- Leads a three-wire ribbon out of a servo's end wall, keeps dust out and keeps a 10 N pull off the solder joints.
- Ribbon: three 1.1 mm wires side by side.
- Wall: 0.8 mm thick, with a notch 4.8 mm wide and 2.8 mm high. The notch is open at the top until a second case piece closes it.
- Behind the wall: a pocket 8.2 mm wide, from 1.2 mm below the notch to 1.2 mm above it, at least 2 mm deep.
- Outside: it may stand out 7 mm at most.
- The ribbon is bent often during installation.
- 12,000 a year.

A pull on the ribbon has to end in the wall, so the grommet has a keeper behind it: 6.8 × 4.8 mm and 1.2 mm thick. It overlaps the notch by 1 mm on every side and so bears on both case pieces. Small chamfers on its edges let the walls slide down past it.

The neck is 0.4 mm larger than the notch each way. Closing the case squeezes it, which seals the gap against dust. The ribbon's way is 3.1 × 0.9 mm, 0.2 mm under the ribbon, so the rubber grips the wires. Whether that holds 10 N is to be tested.

Outside, a 1.5 mm flange covers the notch. A nose tapers from 5.4 × 3 mm to 4.7 × 2.5 mm and ends 5.6 mm out, to spread the bend. It is moulded in NBR between an upper and a lower half, so that flange, neck and keeper come free, with one side core for the wires.

The part in CadQuery (millimetres):

```python
"""Grommet."""

import cadquery as cq

CASE_L = 35
EDGE_BREAK = 0.2
BAY_RIGHT = 16.7
NOTCH_W, NOTCH_H = 4.8, 2.8
FLANGE_W, FLANGE_H, FLANGE_T = 6.6, 4.2, 1.5
NOSE_ROOT, NOSE_TIP, GROMMET_L = (5.4, 3, 0.5), (4.7, 2.5, 1.1), 5.6
KEEPER_LIP, KEEPER_T = 1, 1.2  # behind the walls of both cases
NECK_SQUEEZE, LEAD_GRIP = 0.4, 0.2  # the neck is so much larger than its notch, the way so much smaller than the lead
WIRE_D = 1.1
NECK_L = CASE_L / 2 - BAY_RIGHT


def rounded_rect(width, height, radius):
    return cq.Sketch().rect(width, height).vertices().fillet(radius).reset()


def wire_way():
    """The section of the ribbon's way through the grommet."""
    return cq.Workplane("YZ").slot2D(3 * WIRE_D - LEAD_GRIP, WIRE_D - LEAD_GRIP)


def grommet_body():
    # Flange and tapered nose outside the case
    flange = (
        cq.Workplane("YZ")
        .placeSketch(rounded_rect(FLANGE_W, FLANGE_H, NOSE_ROOT[2]))
        .extrude(FLANGE_T)
        .faces(">X")
        .edges()
        .fillet(0.3)
    )
    nose = (
        cq.Workplane("YZ", origin=(FLANGE_T, 0, 0))
        .placeSketch(
            rounded_rect(*NOSE_ROOT),
            rounded_rect(*NOSE_TIP).moved(cq.Location(cq.Vector(0, 0, GROMMET_L - FLANGE_T))),
        )
        .loft()
    )
    # Neck in the wall, and the keeper behind it, with a lead-in for each case's wall
    neck = (
        cq.Workplane("YZ")
        .rect(NOTCH_W + NECK_SQUEEZE, NOTCH_H + NECK_SQUEEZE)
        .extrude(-NECK_L)
    )
    keeper = (
        cq.Workplane("YZ", origin=(-NECK_L, 0, 0))
        .rect(NOTCH_W + 2 * KEEPER_LIP, NOTCH_H + 2 * KEEPER_LIP)
        .extrude(-KEEPER_T)
        .faces(">X")
        .edges("|Y")
        .chamfer(EDGE_BREAK)
    )
    return flange.union(nose).union(neck).union(keeper)


result = grommet_body().cut(wire_way().extrude(GROMMET_L, both=True))
```
